Three small planet gears spin on fixed pins between two aluminium faces, and steel must not rub on aluminium. One of these parts goes at each end of each gear.

- Pin: 4 mm diameter, 11.9 mm from the joint's axis.
- The aluminium faces are 8.7 mm apart. The rear one ends at 15 mm from the joint's axis.
- Gear: 8 mm wide, 7.01 mm bore with a 0.3 mm chamfer at one end, root diameter 16.25 mm. It should float by about 0.1 mm.
- A loose needle cage, 7 mm outside and 7 mm long, runs in the bore and must stay there.
- The gear turns at up to 750 rpm on its pin. Its teeth are straight, so the end load is small.
- Greased for life.
- Number needed: 60,000 a year.

The thickness comes from the gap: (8.7 - 8 - 0.1) / 2 = 0.3 mm. At that thickness hardened spring-steel strip can be stamped and then tumbled to take off the burr. It gives both the gear and the needle cage a hard face to run on.

The hole is 4.15 mm, loose on the 4 mm pin, so the washer is captive without a fit.

The outside is 9 mm. The gear's bore opens to 7.61 mm at its chamfer, so at least 0.6 mm of gear face bears on the washer all round, and the cage cannot get out. It stays well inside the tooth roots.

On its outer side the rear aluminium face stops 3.1 mm from the pin's centre, short of the bore's edge. There the washer bridges the last part by its own stiffness, which the small end load allows.

The model, in CadQuery:

```python
"""Thrust washer."""

import cadquery as cq

WASHER_OD, WASHER_ID, WASHER_T = 9, 4.15, 0.3

result = (
    cq.Workplane("XY")
    .circle(WASHER_OD / 2)
    .circle(WASHER_ID / 2)
    .extrude(WASHER_T)
)
```
